In a microscope's light unit, a half mirror turns light from the side onto the viewing axis. Design the piece that holds it. Datum: the point where both axes cross.

- Glass: round, 25 x 1 mm, its coated face on the datum at 45° to both axes.
- The light arrives from one side in an 11 mm beam. About half passes through the glass and must leave freely on the other side. There the cone of a light trap, screwed in from outside, reaches 6.6 mm into the housing's bore and is up to 8 mm across in it.
- The image passes along the viewing axis and needs 16 mm clear.
- Housing: a 28 mm bore on the viewing axis, from 11 mm ahead of the datum to a shoulder 18 mm behind it. The shoulder has a 2.1 mm hole, 11 mm off the axis and square to the light, to fix the angle.
- An M3 set screw presses from the exit side, 12.5 mm behind the datum.
- Stray reflections spoil the picture. 200 a year.

The glass needs a true 45° and a fixed angle round the axis. A sleeve in the 28 mm bore gives both, and can be removed with its mirror once the light trap is unscrewed. It is turned from aluminium 6061-T6 and black anodised against reflections.

The outside is 27.94 mm and the length 28 mm, so it rests on the shoulder with its front inside the bore. The front end is milled off at 45°. A 25.1 mm pocket, 1 mm deep, sets the coated face flush with that cut, on the datum. The glass is glued there.

The 16 mm bore meets the pocket's floor in an ellipse 22.6 mm long, 1 mm off the glass's centre. The land is only 0.2 mm at one end, but 2.2 mm at the other and 4.5 mm at the sides. A 12 mm side hole lets the unused light out and clears the trap's cone by 2 mm all round. But the cone's tip stands 14 - 6.6 = 7.4 mm from the viewing axis, 0.6 mm inside the image's 16 mm. The sleeve can't cure that: the trap must sit 0.6 mm further out. A 2 mm dowel in the rear end enters the shoulder's hole. The set screw presses on solid wall.

The part in CadQuery (millimetres):

```python
"""Mirror seat. z = 0 is its front end and z runs to the rear; the datum lies at z = 10."""

import math
import cadquery as cq

EDGE = 0.3
PILOT = 0.06  # play of a spigot, off the shaft
DOWEL = (2, 6)
DOWEL_SEAT = 4.5
PLATE_T = 9
X_LIGHT = 17
BLOCK_L = 26
SEAT_D, SEAT_L, SEAT_BORE, MIRROR_D, MIRROR_T, MIRROR_ANGLE = 28, 28, 16, 25, 1, 45
MIRROR_POCKET = MIRROR_D + 0.1
X_SEAT = PLATE_T + BLOCK_L - SEAT_L  # on the bore's end, where a dowel clocks it and a set screw clamps it
SEAT_PORT = 12
SEAT_DOWEL_AT = (0, 11)

MIRROR_ON_SEAT = cq.Plane(
    origin=(0, 0, X_LIGHT - X_SEAT),
    xDir=(0, 1, 0),
    normal=(math.sin(math.radians(MIRROR_ANGLE)), 0, math.cos(math.radians(MIRROR_ANGLE))),
)  # its coated face; the light comes from -x and leaves toward -z

seat = (
    cq.Workplane("XY")
    .circle((SEAT_D - PILOT) / 2)
    .circle(SEAT_BORE / 2)
    .extrude(SEAT_L)
    .faces("|Z")
    .edges()
    .chamfer(EDGE)
)

front = cq.Workplane(MIRROR_ON_SEAT).rect(2 * SEAT_L, 2 * SEAT_L).extrude(-SEAT_L)
pocket = cq.Workplane(MIRROR_ON_SEAT).circle(MIRROR_POCKET / 2).extrude(MIRROR_T)
port = (
    cq.Workplane("YZ", origin=(SEAT_D / 2, 0, X_LIGHT - X_SEAT))
    .circle(SEAT_PORT / 2)
    .extrude(-((SEAT_D - SEAT_BORE) / 2 + 3))
)
dowel = (
    cq.Workplane("XY", origin=(*SEAT_DOWEL_AT, SEAT_L))
    .circle(DOWEL[0] / 2)
    .extrude(-DOWEL_SEAT)
)

result = seat.cut(front).cut(pocket).cut(port).cut(dowel)
```
